Seen from above, two of a small quadcopter's four rotors turn clockwise, and each has two of these blades. A blade swings on an upright 3 mm pin, 8.3 mm from the rotor's axis, between two plates 3 mm apart. The plates reach up to 5.2 mm from the pin on the blade's side, and a 5.6 mm post stands on the rotor's axis. The blade must swing 105° either way, so that it folds and gives way when it strikes something. The nearest rotor, of the same size, turns 160 mm away. At 6,270 rpm it has to lift 0.75 N, half from each blade, and in hover it should waste little power. Beginners will hit walls with it. With four per aircraft, 400,000 are needed a year.

Polypropylene bends and recovers where a stiffer plastic would chip, and it is light, which keeps the pull on the pin near 0.9 g × 33 mm × (656 rad/s)² = 13 N.

The eye is 8.4 mm across and 2.8 mm thick with a 3.2 mm bore: loose on the pin, and 1.3 mm clear of the post. The root stays nearly flat until it is out of the plates, and only then widens and twists, so it can swing without touching them.

The tip runs at 71 mm from the rotor's axis, which leaves 18 mm between this rotor's disc and the next. From root to tip the chord, seen from above, falls from 18.6 to 9.5 mm and the pitch from about 18° to 11°, because the tip moves faster through the air. The section has a round nose and 6% camber.

It is 1.5 mm thick at the widest chord and 0.9 mm at the tip. The trailing edge thins to 0.3 mm only over its last 1.2 mm, so the melt still fills it. It is injection moulded, gated at the eye.

CAD program (CadQuery, mm):

```python
"""Clockwise blade."""

import math
import cadquery as cq

BLADE_PIVOT = 8.3
PIN_D = 3
EYE_D, EYE_T = 8.4, 2.8
ROTOR_D = 142
BLADE_ROOT = [(2, 3, 0.1, -3, -0.2, 2.2), (5, 5, 0.4, -4.6, -0.7, 1.9), (8.3, 7.7, 1.25, -7.3, -2.6, 1.65), (11.5, 9.4, 1.95, -9.2, -4.2, 1.5)]
BLADE_SPAN = [BLADE_ROOT[-1], (36, 8.2, 1.6, -6.3, -2.4, 1.15), (ROTOR_D / 2 - BLADE_PIVOT, 6.3, 1, -3.2, -0.8, 0.9)]
AEROFOIL = [(0.015, 0.35), (0.06, 0.65), (0.15, 0.9), (0.3, 1), (0.6, 0.88)]
CAMBER = 0.06  # of the chord
TRAILING_EDGE = [(1.2, 0.75), (0, 0.3)]  # distance from the edge, and thickness: full enough for the melt until just before it


def camber_point(row, place):
    """A point of one section's mean line, from 0 at the leading edge to 1 at the trailing edge. The camber fades out toward the eye."""
    x, lead_y, lead_z, trail_y, trail_z, _ = row
    rise = CAMBER * (lead_y - trail_y) * min(x / BLADE_SPAN[0][0], 1) ** 2
    return cq.Vector(x, lead_y + (trail_y - lead_y) * place, lead_z + (trail_z - lead_z) * place + 4 * rise * place * (1 - place))


def blade_section(row):
    """A round nose, and a back and a face that run out to the thin trailing edge."""
    chord, thickness = row[1] - row[3], row[5]
    halves = [(place, share * thickness / 2) for place, share in AEROFOIL] + [(1 - ahead / chord, thick / 2) for ahead, thick in TRAILING_EDGE]
    back, face = ([camber_point(row, place) + cq.Vector(0, 0, way * half) for place, half in halves] for way in (1, -1))
    steps = [math.sqrt(place) for place, _ in halves]
    skin = cq.Edge.makeSpline([*back[::-1], camber_point(row, 0), *face], parameters=[*(-s for s in steps[::-1]), 0, *steps])
    return cq.Wire.assembleEdges([skin, cq.Edge.makeLine(face[-1], back[-1])])


def make_anticlockwise_blade():
    blade = cq.Workplane("XY").cylinder(EYE_T, EYE_D / 2).faces(">Z").workplane().hole(PIN_D + 0.2)
    for rows in (BLADE_ROOT, BLADE_SPAN):
        blade = blade.union(cq.Workplane(obj=cq.Solid.makeLoft([blade_section(row) for row in rows])))
    return blade


result = make_anticlockwise_blade().mirror("XZ")
```
